When a vacuum plate pulls itself down on a polished slab, 21 of these stop it. They keep metal and hard plastic off the stone, and air moving under the plate.
- Each sits in a square cell between the plate's ribs: 18.4 mm wide at the ribs' edges, 5.5 mm deep, closed by the deck, with walls drafted 1°. Datum: the ribs' edges.
- The plate's lowest hard edge is 5 mm below the datum. It should clear the slab by about 4 mm before load.
- Force at 0.2 bar: about 200 N on the worst one with a soft working seal, up to 440 N with a firm one.
- Pushed in by hand, replaceable, and must not be drawn out by the vacuum around it.
- No marks on stone; rain, dust, 0 to 60 °C.
- 63,000 a year.

Rubber protects the stone, and 70 Shore A is firm enough to hold the gap. EPDM stands rain and sun, but ordinary black grades, extended with oil, can stain pale stone: order a non-staining grade, and try it on pale polished stone before the pads are made. The shape has no undercut, so it is compression moulded, parted at the shoulder.

The head is 23 mm square, wider than the cell, so its shoulder bears on the ribs. With its studs it reaches 9 mm below the datum, 4 mm past the hard edge. Sixteen studs, about 4 mm square at their tips, give 250 mm² of contact: 200 N makes 0.8 MPa, and 440 N makes 1.8 MPa. Air passes between them.

The plug is 5.5 mm high and stands on the deck. It is 18.7 mm wide, slightly over the cell, with three small crush ribs a side for grip; a hollow lets its 4 mm walls give way as it is pushed in. Air trapped above the plug would push the pad out once vacuum is drawn, so a 1.5 mm vent runs right through.

The model, in FreeCAD:

```python
"""Pad. Stops the plate on the load and keeps the air's way open; its ribbed plug grips in a rib cell."""

import math
import FreeCAD as App
import Part
from FreeCAD import Vector

DRAFT = 1  # moulded walls
LEAD_IN = 0.4
DECK_TOP = 14.3
DECK_WALL = 3.8
DECK_UNDER = DECK_TOP - DECK_WALL
PITCH = 21  # of the plate's ribs
RIB_EDGE = 5  # height of the ribs' edges above the plate's lowest hard edge; the model has z = 0 at the ribs' edges
RIB = 2.6
STAND_OFF = 4  # of the studs below the plate's lowest hard edge, which keeps the plate's hard parts off the stone at full vacuum
PAD_SIZE, PAD_R, PAD_FLOOR = 23, 3, 5
STUD, STUD_HEIGHT, STUD_DRAFT, STUD_PITCH, STUD_COUNT = 4.3, 1.2, 8, 5.4, 4
PAD_THICK = RIB_EDGE + STAND_OFF - STUD_HEIGHT
PLUG_HEIGHT, PLUG_WALL, PLUG_GRIP, PLUG_R = DECK_UNDER - RIB_EDGE, 4, 0.15, 2  # the plug stands on the deck
CRUSH_R, CRUSH_GRIP, CRUSH_LEAD, CRUSH_PITCH, CRUSH_COUNT = 1.5, 0.6, 1.4, 5, 3  # ribs on each side of the plug
VENT_D = 1.5


def tan(degrees):
    return math.tan(math.radians(degrees))


def edges_at(shape, z):
    return [e for e in shape.Edges if abs(e.CenterOfMass.z - z) < 0.01]


def square(size, radius, z):
    """A square wire around the Z axis, with rounded corners if it has a radius."""
    c = size / 2 - radius
    corners = [Vector(c, c, z), Vector(-c, c, z), Vector(-c, -c, z), Vector(c, -c, z)]
    if not radius:
        return Part.makePolygon(corners + corners[:1])
    arcs = [Part.makeCircle(radius, p, Vector(0, 0, 1), 90 * i, 90 * i + 90) for i, p in enumerate(corners)]
    edges = []
    for i, arc in enumerate(arcs):
        following = arcs[(i + 1) % 4]
        edges += [arc, Part.makeLine(arc.Vertexes[-1].Point, following.Vertexes[0].Point)]
    return Part.Wire(edges)


def drafted(size, radius, wide_z, narrow_z, angle):
    """A square at the height wide_z, extruded up or down to narrow_z with its draft."""
    inset = abs(narrow_z - wide_z) * tan(angle)
    narrow = square(size - 2 * inset, radius - inset if radius else 0, narrow_z)
    return Part.makeLoft([square(size, radius, wide_z), narrow], True, True)


pad = drafted(PAD_SIZE, PAD_R, 0, -PAD_THICK, 2 * DRAFT)

stud = drafted(STUD, 0, -PAD_THICK, -PAD_THICK - STUD_HEIGHT, STUD_DRAFT)
stud_places = [(i - (STUD_COUNT - 1) / 2) * STUD_PITCH for i in range(STUD_COUNT)]
studs = [stud.translated(Vector(x, y, 0)) for x in stud_places for y in stud_places]

plug = PITCH - RIB + 2 * PLUG_GRIP
plug_body = drafted(plug, PLUG_R, 0, PLUG_HEIGHT, DRAFT)
plug_body = plug_body.makeChamfer(2 * LEAD_IN, edges_at(plug_body, PLUG_HEIGHT))

lead_z = PLUG_HEIGHT - CRUSH_LEAD
crush_rib = Part.makeCone(CRUSH_R + PLUG_HEIGHT * tan(DRAFT), CRUSH_R, lead_z)
crush_rib = crush_rib.fuse(Part.makeCone(CRUSH_R, CRUSH_R / 3, CRUSH_LEAD, Vector(0, 0, lead_z)))
crush_x = -((PITCH - RIB) / 2 + CRUSH_GRIP - CRUSH_R)  # on the -X side, the cones' seams lie inside the plug
crush_ribs = []
for i in range(CRUSH_COUNT):
    placed = crush_rib.translated(Vector(crush_x, (i - (CRUSH_COUNT - 1) / 2) * CRUSH_PITCH, 0))
    crush_ribs += [placed.rotated(Vector(0, 0, 0), Vector(0, 0, 1), angle) for angle in (0, 90, 180, 270)]

pad = pad.multiFuse(studs + [plug_body] + crush_ribs).removeSplitter()
pad = pad.cut(drafted(plug - 2 * PLUG_WALL, PLUG_R, PLUG_HEIGHT, PAD_FLOOR - PAD_THICK, 2 * DRAFT))

# Vent, so that air shut in the cell doesn't push the pad out under vacuum
vent_height = PAD_THICK + STUD_HEIGHT
pad = pad.cut(Part.makeCylinder(VENT_D / 2, vent_height, Vector(0, 0, -vent_height)))

result = pad
Part.show(result)
```
